- Moving platform of a 1000 kg pallet lift, between a slewing ring above and the lift below; 400 a year. It should be light.
- Datum: ring's axis; front is -y.
- Ring: 358 mm register, twelve M8 screws on a 328 circle.
- Ball nut pushes from below at y 125: 40 mm screw, eight M8 on a 78 circle, unevenly spaced: 15° and 45° either side of the x direction, left and right.
- Guide cheeks below at x ±218: eight M10 each, 36 apart.
- Turntable gearbox below at y -240: 80 mm pilot, four M6 on a 100 circle. Its pinion meshes with the ring.
- A camera post, within 56 mm of the axis, passes through the middle.
- M12 position switch at x -142.
- A guard's inside limits it to 468 wide, y -290 to 224. The guard stands on four posts at x ±195, y ±145.
- The ring's grease port faces down at y 164.
- The pallet may stand 100 mm off centre.

Ring and gearbox both take their positions from this one piece, so it is milled from stress-relieved 6061 plate, and the ring's register and the gearbox's pilot are bored in one set-up. That fixes the 240 mm gear centres without adjustment. At 25 mm thick it weighs some 10 kg; steel would be 30.

The outline follows the parts it holds: a 466 mm wide middle over the cheeks, a nose to y -288 for the gearbox, and a short tail behind the nut. A 140 mm bore clears the camera post by 14 mm.

The ring sits in a 3 mm deep register, which takes side loads off its screws. Screws for nut, cheeks and gearbox are counterbored, so they can be tightened from above and leave the top flat. A drilled gallery brings grease from the tail's edge up to the ring's port; its mouth is drilled and tapped in a second set-up.

The model, in CadQuery:

```python
"""Carriage."""

import math
import cadquery as cq

PITCH = {3: 0.5, 4: 0.7, 5: 0.8, 6: 1, 8: 1.25, 10: 1.5, 12: 1.75}
CLEAR = {3: 3.2, 5: 5.5, 6: 6.6, 8: 9, 10: 11}
SINK = {5: (10, 6), 6: (11, 7), 8: (15, 9), 10: (18, 11)}  # counterbores: diameter, depth
LEAD_IN = 0.5
HOME_X = -142
CARRIAGE_Z, CARRIAGE_T, CARRIAGE_W, CARRIAGE_L = 235, 25, 466, 326  # heights named _Z are above the floor, lift down; the model's underside is z = 0
CARRIAGE_NOSE, CARRIAGE_TAIL, CARRIAGE_BORE, CARRIAGE_R = (50, 288), (95, 193), 140, 12
GUIDE_PLATE_X = 265
BLOCK_H = 40
RAIL_SEAT = 3
BLOCK_SEAT = 5
GUIDE_X = GUIDE_PLATE_X + RAIL_SEAT
CHEEK_T = 30
CHEEK_SCREWS = 8
CHEEK_PITCH = 36
CHEEK_X = GUIDE_X - BLOCK_H + BLOCK_SEAT - CHEEK_T  # its inner face
SCREW_Y = 125
SCREW_HOLE = 46
NUT_PCD = 78
NUT_ANGLES = (15, 45, 135, 165, 195, 225, 315, 345)
PINION = dict(module=3, teeth=20, face=19, bore=22, hub=(38, 17), key=(6, 6, 32, 3.5))
RING_TEETH = 140
PINION_Y = -PINION["module"] * (RING_TEETH + PINION["teeth"]) / 2
RACE_D = 359
RING_RECESS = 3
INNER_PCD = 328
RING_SCREWS = 12
REGISTER_D = RACE_D - 1
RING_Z = CARRIAGE_Z + CARRIAGE_T  # the carriage's upper face
TURN_PILOT = 80
TURN_PCD = 100
GUARD_SCREWS = (390, 290)
GREASE_PORT_DEPTH = 8
GREASE_WAY = 3
RING_PORT_Z = 249
PROX_D = 12


def ring_of(diameter, count, start=0):
    return [polar(diameter / 2, start + 360 * k / count) for k in range(count)]


def polar(radius, degrees):
    return radius * math.cos(math.radians(degrees)), radius * math.sin(math.radians(degrees))


def four(width, length, x=0, y=0):
    return [(x + i * width / 2, y + j * length / 2) for i in (-1, 1) for j in (-1, 1)]


def two(width, x=0, y=0):
    return [(x - width / 2, y), (x + width / 2, y)]


NUT_HOLES = [(x, SCREW_Y + y) for x, y in (polar(NUT_PCD / 2, a) for a in NUT_ANGLES)]
TURN_HOLES = [(x, PINION_Y + y) for x, y in ring_of(TURN_PCD, 4, 45)]
CHEEK_TAPS = [CHEEK_PITCH * (k - (CHEEK_SCREWS - 1) / 2) for k in range(CHEEK_SCREWS)]
CHEEK_HOLES = [p for y in CHEEK_TAPS for p in two(2 * CHEEK_X + CHEEK_T, 0, y)]
TAP_DEPTH = {5: 12, 6: 14, 8: 16, 10: 24, 12: 25}  # blind threads; the core hole goes two pitches deeper


def blind_thread(d):
    """What drill and tap take out, down from z = 0."""
    core, deep = (d - PITCH[d]) / 2, TAP_DEPTH[d] + 2 * PITCH[d]
    return turned((0, 0), (d / 2, 0), (d / 2, -TAP_DEPTH[d]), (core, -TAP_DEPTH[d]), (core, -deep), (0, -deep - 0.6 * core))


def blind_hole(d, depth):
    """What a twist drill takes out, down from z = 0."""
    return turned((0, 0), (d / 2, 0), (d / 2, -depth), (0, -depth - 0.3 * d))


def turned(*profile):
    """A body of revolution about z from (radius, z) corners."""
    return cq.Workplane("XZ").polyline(profile).close().revolve(360, (0, 0, 0), (0, 1, 0))


def recess(d, depth):
    """What a flat-bottomed bore with a lead-in takes out, down from z = 0."""
    return turned((0, 0), (d / 2 + LEAD_IN, 0), (d / 2, -LEAD_IN), (d / 2, -depth), (0, -depth))


def carriage_outline():
    side, (nose_x, nose_y), (tail_x, tail_y) = CARRIAGE_L / 2, CARRIAGE_NOSE, CARRIAGE_TAIL
    half = [(nose_x, -nose_y), (nose_x + nose_y - side, -side), (CARRIAGE_W / 2, -side), (CARRIAGE_W / 2, side), (tail_x + tail_y - side, side), (tail_x, tail_y)]
    return half + [(-u, v) for u, v in half[::-1]]


# the workplane stays on the upper face
carriage = (
    cq.Workplane("XY", origin=(0, 0, CARRIAGE_T))
    .polyline(carriage_outline())
    .close()
    .extrude(-CARRIAGE_T)
    .edges("|Z")
    .fillet(CARRIAGE_R)
    .cut(recess(REGISTER_D, RING_RECESS).translate((0, 0, CARRIAGE_T)))
    .pushPoints([(0, 0)])
    .hole(CARRIAGE_BORE)
    .pushPoints([(0, SCREW_Y)])
    .hole(SCREW_HOLE)
    .pushPoints(NUT_HOLES)
    .cboreHole(CLEAR[8], SINK[8][0], RING_RECESS + SINK[8][1])
    .pushPoints([(0, PINION_Y)])
    .hole(TURN_PILOT)
    .pushPoints(TURN_HOLES)
    .cboreHole(CLEAR[6], SINK[6][0], SINK[6][1])
    .pushPoints(CHEEK_HOLES)
    .cboreHole(CLEAR[10], SINK[10][0], SINK[10][1])
    .pushPoints(ring_of(INNER_PCD, RING_SCREWS, 15))
    .hole(8)
    .pushPoints([(HOME_X, 0)])
    .hole(PROX_D)
)

for x, y in four(*GUARD_SCREWS):
    carriage = carriage.cut(blind_thread(5).translate((x, y, CARRIAGE_T)))

# grease gallery: in from the tail, then up to the ring
port = (0, CARRIAGE_TAIL[1], RING_PORT_Z - CARRIAGE_Z)
way_in = (
    blind_hole(6 - PITCH[6], CARRIAGE_TAIL[1] - INNER_PCD / 2 + GREASE_WAY)
    .rotate((0, 0, 0), (1, 0, 0), -90)
    .translate(port)
)
way_up = blind_hole(GREASE_WAY, RING_Z - RING_RECESS - RING_PORT_Z).translate(
    (0, INNER_PCD / 2, CARRIAGE_T - RING_RECESS)
)
port_thread = cq.Workplane("XZ", origin=port).circle(6 / 2).extrude(GREASE_PORT_DEPTH)  # M6
carriage = carriage.cut(way_in).cut(way_up).cut(port_thread)

result = carriage
```
